Design the right-hand edge piece, 152.4 mm wide, 8.7 thick, for alternate rows of a wet flat-top belt; 250,000 a year. x runs forward from the rear hinge line, y in from the belt's edge, z up from the underside. Hinges: x 0 and 19.05 under pull, z 4.35, on 4.6 mm rods. Neighbours' eyes, 4 mm wide, 4.35 mm radius, enter every 8.467 mm from y 16.93 at the front and 21.17 at the rear, beside a 14.7 mm edge knuckle. Sprocket teeth, 3.5 mm wide, 6 mm long, rise behind the front eyes. A clip (z 1.85 to 5.25) enters through the edge, snaps its collar (2.25 mm bore, 4.6 mm outside) on at x 13.2, y 2.6, and turns 90°, sweeping 5.9 mm. Shut, it bars the front rod's way out at y 3.7 to 5.8; its barb reaches x 7.75. Peak pull 4,570 N (30 N per mm of width).

The outermost rear eye may collect a 21.2 mm strip of the pull, 4,570 × 21.2/152.4 = 636 N. Over two walls of 1.95 × 3.85 mm that is 42 MPa, so I mould it in acetal, which yields near 65. The 4.8 mm bores lie 18.85 mm apart; rod play brings the taut pitch to 19.05.

The front edge is a wide knuckle with a keyhole: a 5.2 mm round end for the rod and a 3.6 mm high slot for the clip. A 2.2 mm post joins the slot's sill and roof to hold the collar. The slot ends at x 8.35, so the barb hooks 0.6 mm behind it. A web between slot and bore backs the clip's arm, and a drifting rod pushes on the module, not on the latch.

The clip's room is open below, so the main core forms it. Slides form the bores and keyhole. A 7 x 2 mm pocket cores out the knuckle.

The part in CadQuery (millimetres):

```python
"""Long right module."""

import cadquery as cq
from math import radians, sqrt, tan

PITCH = 19.05
THICK = 8.7
AXIS = THICK / 2
SHORT = 76.2
LONG = 2 * SHORT
SEAM_CHAMFER = 0.25
EDGE_BEVEL, EDGE_DROP, EDGE_CHAMFER = 1.5, 0.25, 0.4
DRAFT = 1
STEP = SHORT / 9
EYE = 4
GAP = STEP - EYE
FIRST_EYE = 2  # steps from the belt's edge
RECESS_R = AXIS + 0.25
LIP = 2.7  # from the hinge axis to the deck's edge
RELIEF = 5.3  # the wall under the lip stands back from the eye
DECK = 2.2
CEILING = THICK - DECK
ROOT_R = 1.2  # at the root of an eye
ROD_D = 4.6
PLAY = 0.2
BORE = ROD_D + PLAY
BORE_SPAN = PITCH - PLAY
DRIVE_FACE_R, DRIVE_R = 8.1, 0.5
KEY_D, KEY_DEPTH = 5.2, 1.5
SLOT_L, SLOT_H, SLOT_R = 10.7, 3.6, 0.3
SILL = AXIS - KEY_D / 2
ROOF = SILL + SLOT_H
POST_X, POST_Y, POST_D = 13.2, 2.6, 2.2
SLOT_END = PITCH - SLOT_L - POST_X
COLLAR_D = 4.6
COLLAR_BORE = 2.25
HEAD_R = 5.9
HEAD_BACK = COLLAR_BORE / 2
HEAD_FACE = 3.2
BARB = 0.6
SEAT_PLAY, SEAT_STEP, SEAT_R, SEAT_DRAFT = 0.25, 4, 0.4, 0.5
WEB = COLLAR_D / 2 + 0.15
POCKET_X, POCKET_Y, POCKET_L, POCKET_W = 10.8, 11.3, 7, 2


def eye_gap(width, drive=False):
    """Room for an eye of the next row and its play, open toward -x; the deck's lip reaches over it.
    In a drive gap a tooth pushes that eye like a chain's roller or, in reverse, an arc about the other hinge."""
    lip = (LIP, AXIS + sqrt(RECESS_R**2 - (LIP - PLAY)**2))
    ledge = (PLAY + sqrt(RECESS_R**2 - (CEILING - AXIS)**2), CEILING)
    profile = cq.Workplane("XZ")
    if drive:
        wall, foot = PITCH - DRIVE_FACE_R, (PITCH - sqrt(DRIVE_FACE_R**2 - AXIS**2), 0)
        profile = profile.moveTo(*foot).radiusArc((wall, AXIS), DRIVE_FACE_R).lineTo(wall, CEILING)
    else:
        foot = (RELIEF + CEILING * tan(radians(DRAFT)), 0)
        profile = profile.moveTo(*foot).lineTo(RELIEF, CEILING)
    gap = (
        profile.lineTo(*ledge)
        .radiusArc(lip, -RECESS_R)
        .lineTo(LIP, THICK)
        .lineTo(-RECESS_R, THICK)
        .lineTo(-RELIEF, 0)
        .close()
        .extrude(width / 2 + AXIS, both=True)
    )
    # The ends are drafted: the gap widens downward
    top = width / 2
    bottom = top + THICK * tan(radians(DRAFT))
    ends = (
        cq.Workplane("YZ")
        .polyline([(-bottom, 0), (bottom, 0), (top, THICK), (-top, THICK)])
        .close()
        .extrude(PITCH, both=True)
    )
    return (
        gap.intersect(ends)
        .edges()
        .filter(lambda e: e.Center().x > RELIEF and e.BoundingBox().zlen > 1)
        .fillet(DRIVE_R if drive else ROOT_R)
    )


def eye_gaps(length):
    """All gaps of a module, with the wide one behind an edge knuckle; a seam halves a rear eye and its drive gap."""
    plain = eye_gap(GAP).val()
    drive = eye_gap(GAP, drive=True).rotate((0, 0, 0), (0, 0, 1), 180).val()
    steps = range(FIRST_EYE, round(length / STEP) + 1)
    rear = (
        cq.Workplane()
        .pushPoints([(PITCH, i * STEP) for i in steps])
        .eachpoint(lambda loc: drive.moved(loc))
    )
    front = (
        cq.Workplane()
        .pushPoints([(0, (i + 0.5) * STEP) for i in steps[:-1]])
        .eachpoint(lambda loc: plain.moved(loc))
    )
    return rear.add(front).add(eye_gap(2 * FIRST_EYE * STEP - EYE))


def clip_seat():
    """The room behind the post, open below. The shut head bears on the web, the open one on the step,
    and the barb on the slope behind the slot's end."""
    rear = SLOT_END - BARB - SEAT_PLAY
    # Sizes hold at the roof; the draft widens the seat by this much at the bottom
    grow = ROOF * tan(radians(SEAT_DRAFT))
    miter = grow * tan(radians(22.5))
    head = (
        cq.Sketch()
        .circle(HEAD_R + SEAT_PLAY + grow)
        .push([(PITCH / 2 - HEAD_FACE - grow, PITCH / 2 + HEAD_BACK - grow)])
        .rect(PITCH, PITCH, mode="i")
        .reset()
        .vertices()
        .fillet(SEAT_R + grow)
        .reset()
    )
    slope = (
        cq.Sketch()
        .polygon([
            (SLOT_END - miter, -grow),
            (WEB + grow, -grow),
            (WEB + grow, SEAT_STEP + grow),
            (rear - grow, SEAT_STEP + grow),
            (rear - grow, SLOT_END - rear - miter),
            (SLOT_END - miter, -grow),
        ])
        .vertices("<X")
        .fillet(SEAT_R + grow)
        .reset()
    )
    base = cq.Workplane("XY", origin=(POST_X, POST_Y, 0))
    return (
        base.placeSketch(head)
        .extrude(ROOF, taper=SEAT_DRAFT, combine=False)
        .union(base.placeSketch(slope).extrude(ROOF, taper=SEAT_DRAFT, combine=False))
    )


def keyhole():
    """The opening in the edge: round for the rod, a slot for the clip. Further in, a web parts the two."""
    meet = PITCH - sqrt((KEY_D / 2)**2 - (ROOF - AXIS)**2)
    return (
        cq.Workplane("XZ")
        .moveTo(PITCH, SILL)
        .threePointArc((PITCH + KEY_D / 2, AXIS), (meet, ROOF))
        .lineTo(PITCH - SLOT_L, ROOF)
        .lineTo(PITCH - SLOT_L, SILL)
        .close()
        .extrude(-POST_Y)
        .edges("|Y")
        .edges("<X")
        .fillet(SLOT_R)
        .cut(
            cq.Workplane()
            .box(PITCH, POST_Y, THICK, centered=False)
            .translate((POST_X + WEB, KEY_DEPTH, 0))
        )
    )


def module_body(length):
    """Deck, spine and eyes. The rear hinge axis lies at x = 0."""
    side = cq.Workplane("XZ", origin=(PITCH / 2, 0, AXIS))
    body = (
        side.slot2D(PITCH + THICK, THICK)
        .extrude(-length, combine=False)
        .faces("<Y")
        .edges()
        .chamfer(EDGE_CHAMFER)
    )
    bores = side.rarray(BORE_SPAN, 1, 2, 1).circle(BORE / 2).extrude(-length, combine=False)
    # Bevels let containers slide over the seams and the belt's edge
    bevels = (
        cq.Workplane("YZ", origin=(-AXIS, 0, 0))
        .polyline([(0, THICK), (0, THICK - EDGE_DROP), (EDGE_BEVEL, THICK)])
        .close()
        .polyline([(length, THICK), (length - SEAM_CHAMFER, THICK), (length, THICK - SEAM_CHAMFER)])
        .close()
        .extrude(PITCH + THICK)
    )
    return body.cut(bores).cut(bevels).cut(eye_gaps(length))


length = LONG

post = (
    cq.Workplane("YX", origin=(POST_X, POST_Y, ROOF))
    .circle(POST_D / 2)
    .extrude(ROOF, taper=SEAT_DRAFT)
)
pocket = (
    cq.Workplane("XY", origin=(POCKET_X, POCKET_Y, 0))
    .slot2D(POCKET_L, POCKET_W)
    .extrude(CEILING, taper=DRAFT)
)

result = module_body(length).cut(clip_seat()).cut(keyhole()).union(post).cut(pocket)
```
